- Holds a small motion sensor board behind the winch of a leg brace, firmly enough that it turns with the thigh.
- Datum: rear top edge of the plastic saddle, at the leg's middle; x rearward, toward the hip, z up, away from the leg, in mm.
- Saddle: 3.5 thick at this edge, and 4 from y -18 to -8, with one M3 thread from above at x -3.2, y -13. The winch's base begins at x -6.5.
- Board: 20.5 x 15.6 x 1.6, centred at x 15.5, y -5.5, underside at z 0.8. M3 screws at x 7.9 and 23.1, y -10.8. An eight-pin header stands up along its +y edge and must stay free.
- Load: the board's 2 g and an occasional tug on its lead; knocks from above.
- 20 a year, reprintable by the user.

Only one screw is on offer, and one screw alone would let the shelf swing and spoil the angle reading. So the shelf is stepped: a 6 mm tongue lies on the saddle, with 4 mm left under the screw's head, and behind it the body drops 6 mm and butts against the saddle's rear edge across its full 16 mm. That face stops it turning. There are 6.5 mm between that edge and the winch's base. A tongue that filled them, printed a little long, would meet the base first and hold the face off the edge, so the tongue is only 6 mm long: its front end, at x -6, stands 0.5 mm clear of the base.

The board slides in sideways from the +y side, into a slot 3 mm high. A 2.2 mm roof covers its inner part against knocks, while the header stays outside in the open. Two 9 mm holes in the roof let the board's screws and a key through to inserts below.

With loads this small PLA is enough, and any lab can print another. Printed on its -y side, the slot opens upward and needs no support. The screw's head sinks 2 mm into the top, and the rear corners are rounded.

The model, in CadQuery:

```python
"""Sensor shelf. The brief's datum lies at x 220, y 0, z 98 here."""

import cadquery as cq

LEAD_IN = 0.3
M3_CLEAR = 3.4
SADDLE_TOP = 98
SADDLE_REAR = 220
SHELF_X = (214, 249)  # the front end stands 0.5 clear of the winch's base
SHELF_Y = (-19, -3)
SHELF_Z = (92, 104)
SHELF_SCREW = (216.8, -13)
SHELF_SCREW_SEAT = 102
IMU_SIZE = (20.5, 15.6)
IMU_HOLES = [(-7.6, -5.3), (7.6, -5.3)]
IMU_AT = (235.5, -5.5, 98.8)
BOARD_T = 1.6


def seat_hole(body, origin, places, d, depth):
    """A hole with a lead-in, for an insert."""
    return (
        body.copyWorkplane(cq.Workplane("XY", origin=origin))
        .pushPoints(places)
        .cskHole(d, d + 2 * LEAD_IN, 90, depth)
    )


shelf = (
    cq.Workplane("XZ", origin=(0, SHELF_Y[1], 0))
    .moveTo(SHELF_X[0], SADDLE_TOP)
    .lineTo(SADDLE_REAR, SADDLE_TOP)
    .lineTo(SADDLE_REAR, SHELF_Z[0])
    .lineTo(SHELF_X[1], SHELF_Z[0])
    .lineTo(SHELF_X[1], SHELF_Z[1])
    .lineTo(SHELF_X[0], SHELF_Z[1])
    .close()
    .extrude(SHELF_Y[1] - SHELF_Y[0])
    .edges("|Z and >X")
    .fillet(1.5)
)

imu_pocket = (
    cq.Workplane("XY", origin=IMU_AT)
    .center(0, 2)
    .rect(IMU_SIZE[0] + 0.6, IMU_SIZE[1] + 4.4)
    .extrude(3)
)
imu_heads = (
    cq.Workplane("XY", origin=IMU_AT)
    .workplane(offset=BOARD_T)
    .pushPoints(IMU_HOLES)
    .circle(9 / 2)
    .extrude(6)
)
shelf = shelf.cut(imu_pocket).cut(imu_heads)
shelf = seat_hole(shelf, IMU_AT, IMU_HOLES, 4, 5.5)

shelf = shelf.copyWorkplane(
    cq.Workplane("XY", origin=(*SHELF_SCREW, SHELF_Z[1]))
).hole(M3_CLEAR, 7)
screw_seat = (
    cq.Workplane("XY", origin=(SHELF_X[0], SHELF_SCREW[1], SHELF_SCREW_SEAT))
    .slot2D(2 * (SHELF_SCREW[0] - SHELF_X[0]) + 6.2, 6.2)
    .extrude(SHELF_Z[1] - SHELF_SCREW_SEAT)
)

result = shelf.cut(screw_seat)
```
